Two doors form the face of a ball-shaped toy robot. A clamp at the chin holds their lower edges shut and carries the robot's mouth, two half loops of soft tube.

Datum: the axis of the chin bar, with "up" along the shut clamp and "out" away from the face.
- The bar is 2.6 mm in diameter, in a slot 7.5 mm wide. The clamp is fitted by hand and swings open 90°.
- Each door has a tongue 0.5 to 6.1 mm from the centre line. Its tip is rounded, with a 0.6 mm radius about a line 18.5 mm up and 7.2 mm out. Slits free the strip of door that carries it, so that the tongue can spring toward the bar.
- The ball behind has a 38 mm radius, centred 9.3 mm up and 34.8 mm inward.
- The tubes are silicone, 4 mm outside and 2 mm bore. Their ends point sideways, 5.3 mm out: one pair 16.9 mm up, the other 1.7 mm up.
- A child opens it with a fingernail, at roughly 6 N.
- 60,000 a year.

Everything here snaps or pushes on, so one springy ABS moulding can do it all. The web is 7.2 mm wide to swing in the 7.5 mm slot. At its foot, jaws with a 2.7 mm bore and a 2.3 mm mouth spring over the 2.6 mm bar and then turn freely.

The top is a barrel 8.4 mm across and 19 mm wide, which looks like the upper lip. It is hollow behind, so the tongues reach inside it. A 0.22 mm bead on the hollow's upper lip snaps over them, and is low enough to strip off the mould's core. The bead swings 19.75 mm from the bar's axis and the tongues' tips reach 20.4 mm, so the tongues spring aside by about 0.7 mm as it passes; the lip is too stout to give that much. A shallow notch in the barrel's top takes the fingernail.

Four spigots carry the tubes. Each is 2.6 mm in diameter with a 2.85 mm barb, so the 2 mm bore stretches and grips, and a 1.9 mm nose enters the slack tube first. The back is hollowed to the ball, so that the shut clamp lies close to the face.

CAD program (build123d, mm):

```python
"""Bottom clamp."""

from functools import cache
from build123d import *

BALL_R = 38
DRAFT = 0.6
BARB = 0.22
CHIN_PIVOT, CHIN_BAR_D, CHIN_HALF, CHIN_TILT = (-25.5, -25.5), 2.6, 3.6, 30
MOUTH_RISE, MOUTH_LOW, MOUTH_HIGH = 5.3, 1.7, 16.9  # axes of the mouth's two barrels, from the chin bar
MOUTH_D = 8.4
MOUTH_LOW_D = 5.4
MOUTH_HALF = 9.5
MOUTH_LIP = (19.1, 5.8)  # where the lip's bead snaps over the doors' tongues, from the chin bar
TONGUE_X = (0.5, 6.1)
NIPPLE_L = 5
NIPPLE_D = 2.6
NIPPLE_BARB = 2.85
NIPPLE_NOSE = 1.9
NOSE_L = 1.8
CHIN = Pos(0, *CHIN_PIVOT) * Rot(90 + CHIN_TILT, 0, 0)  # y runs up the bottom clamp, z out of the chin


def rect(u0, u1, v0, v1, r=0):
    with BuildSketch() as sketch:
        with Locations(((u0 + u1) / 2, (v0 + v1) / 2)):
            RectangleRounded(abs(u1 - u0), abs(v1 - v0), r) if r else Rectangle(abs(u1 - u0), abs(v1 - v0))
    return sketch.sketch


def disc(u, v, d):
    with BuildSketch() as sketch:
        with Locations((u, v)):
            Circle(d / 2)
    return sketch.sketch


def slot(a, b, width):
    with BuildSketch() as sketch:
        SlotCenterPoint(((a[0] + b[0]) / 2, (a[1] + b[1]) / 2), b, width)
    return sketch.sketch


def outline(*corners):
    """A polygon; a third number rounds that corner."""
    turn = sum(a[0] * b[1] - b[0] * a[1] for a, b in zip(corners, corners[1:] + corners[:1]))
    with BuildSketch() as sketch:
        Polygon(*[c[:2] for c in corners[::1 if turn > 0 else -1]], align=None)
        for u, v, *radius in corners:
            if radius:
                fillet(sketch.vertices().sort_by_distance((u, v, 0))[0], radius[0])
    return sketch.sketch


def prism(sketch, axis, start, end, taper=0):
    """The sketch extruded along "x" (it shows y, z), "y" (x, z) or "z" (x, y); it narrows toward the end by the taper."""
    plane, way = {"x": (Plane.YZ, 1), "y": (Plane.XZ, -1), "z": (Plane.XY, 1)}[axis]
    base = plane.offset(way * start)
    pull = base.z_dir * (way if end > start else -way)
    with BuildPart() as body:
        extrude(base * sketch, abs(end - start), dir=pull)
        if taper:
            sides = [face for face in body.faces() if abs(face.normal_at().dot(pull)) < 0.5]
            draft(sides, Plane(base.origin, z_dir=pull), taper)
    return body.part


def turned(profile, axis="z", centre=(0, 0), arc=360):
    """A half section (radius, height) revolved about an axis through the centre, which is given as for a prism."""
    place = {"x": Pos(0, *centre) * Rot(0, 90, 0), "y": Pos(centre[0], 0, centre[1]) * Rot(-90, 0, 0), "z": Pos(*centre)}[axis]
    with BuildPart() as body:
        revolve(Plane.XZ * profile, Axis.Z, arc)
    return place * body.part


def hump(sketch, axis, low, parting, high):
    """A prism with draft to both sides of its parting."""
    return prism(sketch, axis, parting, low, DRAFT) + prism(sketch, axis, parting, high, DRAFT)


def globe(radius):
    """A ball with its poles and seam out of the face's way."""
    return Rot(0, 0, 90) * Solid.make_sphere(radius)


def cut(tools):
    add(tools, mode=Mode.SUBTRACT)


def pair(solid, plane=Plane.YZ):
    return [solid, solid.mirror(plane)]


def nipple(axis, start, way, centre=(0, 0), length=NIPPLE_L):
    """A barbed spigot for the silicone tube 4 x 2, which stretches over it."""
    r, barb = NIPPLE_D / 2, length - NOSE_L
    profile = (0, -0.2), (r, -0.2), (r, barb), (NIPPLE_BARB / 2, barb), (NIPPLE_NOSE / 2, length), (0, length)
    return turned(outline(*[(radius, start + way * out) for radius, out in profile]), axis, centre)


@cache
def make_bottom_clamp():
    """In the chin's frame: the origin is on the chin bar."""
    r, high, low = MOUTH_D / 2, (MOUTH_HIGH, MOUTH_RISE), (MOUTH_LOW, MOUTH_RISE)
    with BuildPart() as clamp:
        side_view = outline((-2.5, -1.9, 0.8), (2.5, -1.9, 0.8), (2.7, 2.6), (4.4, 3.6),
                            (MOUTH_HIGH, 3.6), (MOUTH_HIGH, 7.7), (MOUTH_LOW + 1, 7.7),
                            (-0.7, MOUTH_RISE), (-2.55, 1.4))
        add(prism(side_view + disc(*low, MOUTH_LOW_D), "x", -10, 10) & hump(rect(-CHIN_HALF, CHIN_HALF, -10, 30), "z", -5, MOUTH_RISE, 10))
        barrel = outline((0, 0), (r, 0), (r, 8, 0.6), (3.5, 8.1), (3.5, MOUTH_HALF - 0.05, 0.8), (0, MOUTH_HALF))
        add(pair(turned(barrel, "x", high)))
        add(pair(nipple("x", MOUTH_HALF, 1, high)) + pair(nipple("x", CHIN_HALF, 1, low)))
        cut(CHIN.inverse() * globe(BALL_R + 0.05) & prism(rect(-20, 20, 8, 30), "z", -5, 10))
        pocket = prism(rect(-CHIN_HALF + 1.1, CHIN_HALF - 1.1, MOUTH_LOW + 1, MOUTH_HIGH - r), "z", 9, MOUTH_RISE - 0.5, DRAFT)
        cut(pocket - prism(slot(low, (MOUTH_LOW, 0), MOUTH_LOW_D), "x", -5, 5))
        # the barrel is hollow behind, and a bead on its upper lip snaps over the doors' tongues
        lip_y, bead_z = MOUTH_LIP
        hollow = outline((MOUTH_HIGH - 3.1, 0), (lip_y + 0.06, 0), (lip_y - 0.02, 8.25, 0.6), (MOUTH_HIGH - 3, 8.25, 2.4))
        cut(prism(hollow, "x", -10, 10) & prism(rect(-6.9, 6.9, 0, 30), "z", 0, 10, DRAFT))
        bead = outline((lip_y + 0.2, bead_z + 1.1), (lip_y - BARB, bead_z), (lip_y + 0.2, bead_z - 0.45))
        add(prism(bead, "x", -TONGUE_X[1], TONGUE_X[1]))
        lip = outline((MOUTH_HIGH, 0), (lip_y + 4, 0), (lip_y + 4, bead_z - 1.1), (lip_y + 0.9, bead_z - 1.1), (lip_y - BARB - 0.05, bead_z))
        cut(prism(lip, "x", -TONGUE_X[1] - 0.4, TONGUE_X[1] + 0.4))
        rim = rect(-6.9, 6.9, MOUTH_HIGH - r - 0.1, MOUTH_HIGH + r + 0.1) - rect(-CHIN_HALF, CHIN_HALF, 0, MOUTH_HIGH)
        cut(prism(rim, "z", 0, 3.9))
        # a notch for the fingernail, in the barrel's top
        cut(prism(rect(-4.4, 4.4, MOUTH_HIGH + r - 0.8, 30, 1), "z", 0, MOUTH_RISE))
        # jaws that snap on the chin bar
        jaw = CHIN_BAR_D / 2 - 0.15
        mouth = outline((-jaw, 0), (jaw, 0), (jaw, -1), (jaw + 0.45, -2), (-jaw - 0.45, -2), (-jaw, -1))
        cut(prism(disc(0, 0, CHIN_BAR_D + 0.1) + mouth, "x", -10, 10))
        cut(prism(rect(-2.3, 2.3, -0.05, jaw), "z", 0, 6.2, DRAFT))
    return clamp.part


result = make_bottom_clamp()
```
